Anglers wind this baitcasting reel by either of two knobs. The arm joins the knobs to the drive sleeve.

- Centre: the sleeve ends in a square, 4.2 mm across flats, above a 5.9 mm round shoulder. A nut, 8 mm across flats, clamps the arm against that shoulder.
- Knobs: one on each side, 24 mm from the centre. Each turns on a pin with a 3.6 mm shoulder and a 2.8 mm tenon that is riveted through the arm. The knob's end face is 7.2 mm across.
- Load: 50 N across the middle of a knob, 11 mm above the arm's face, in either direction of turning.
- The arm spins freely backward in every cast, close to the angler's fingers.
- It gets wet and must stay bright.
- 50,000 a year.

Twisting governs here, because the push acts 11 mm above the face. On a flat arm 1.5 mm thick with a 4.4 mm neck, 50 N × 12 mm to the arm's middle plane gives about 230 MPa of shear. With the bending it comes to roughly 400 MPa. Half-hard brass sheet would yield, so the arm is C45 steel, hardened and tempered to 36 HRC.

The outline is a flat blank, cut and pierced in one compound die. It is 10.5 mm wide at the hub, which leaves 3.1 mm beside the 4.3 mm square hole and a full seat for the nut. It then narrows in a smooth curve and ends in 7.5 mm eyes, just wider than the knobs' end faces.

Tumbling takes off the burrs that fingers would meet. Nickel and chrome keep off rust, and baking after plating drives out the hydrogen that could crack hardened steel.

The model, in OpenSCAD:

```openscad
// Crank arm.

$fn = 96;

CRANK_R = 24;
ARM_T = 1.5;
ARM_HUB = 10.5;
ARM_NECK = 4.4;
ARM_END = 7.5;
ARM_SQUARE = 4.3;
PIN_TENON = 2.8;

eps = 0.01;
steps = 32;  // facets per spline span

function eye(degrees) =
    [CRANK_R + ARM_END / 2 * cos(degrees), ARM_END / 2 * sin(degrees)];

neck = CRANK_R - ARM_END;
end_tangent = [sin(120), -cos(120)];

// Points that the side of the arm runs through
hub_point = [0, ARM_HUB / 2];
neck_point = [neck, ARM_NECK / 2];
end_point = eye(120);

// The parabola through the three points sets the speed at each of them
hub_span = norm(neck_point - hub_point);
end_span = norm(end_point - neck_point);
hub_slope = (neck_point - hub_point) / hub_span;
end_slope = (end_point - neck_point) / end_span;
bend = (end_slope - hub_slope) / (hub_span + end_span);

function size(v) = abs(v.x) + abs(v.y);
function scaled(tangent, slope) = tangent * size(slope) / size(tangent);

hub_speed = scaled([1, 0], hub_slope - bend * hub_span);
neck_speed = scaled([1, 0], hub_slope + bend * hub_span);
end_speed = scaled(end_tangent, end_slope + bend * end_span);

function bezier(a, b, c, d, t) =
    a * pow(1 - t, 3) + 3 * b * t * pow(1 - t, 2)
    + 3 * c * t * t * (1 - t) + d * pow(t, 3);

// Cubic from p to q, without its last point
function span(p, p_speed, q, q_speed, length) = [
    for (i = [0 : steps - 1])
        bezier(p, p + p_speed * length / 3,
               q - q_speed * length / 3, q, i / steps)
];

// One quarter of the outline, from the hub to the tip
quarter = concat(
    span(hub_point, hub_speed, neck_point, neck_speed, hub_span),
    span(neck_point, neck_speed, end_point, end_speed, end_span),
    [for (i = [$fn / 3 : -1 : 0]) eye(i * 360 / $fn)]
);

// Upper side from tip to tip, without the last point
last = len(quarter) - 1;
upper = concat(
    [for (i = [last : -1 : 0]) quarter[i]],
    [for (i = [1 : last - 1]) [-quarter[i].x, quarter[i].y]]
);

module profile() {
    difference() {
        polygon(concat(upper, [for (p = upper) -p]));
        square(ARM_SQUARE, center = true);
    }
}

module arm() {
    linear_extrude(ARM_T) profile();
}

module pins() {
    for (x = [-CRANK_R, CRANK_R])
        translate([x, 0, -eps])
            cylinder(d = PIN_TENON, h = ARM_T + 2 * eps);
}

difference() {
    arm();
    pins();
}
```
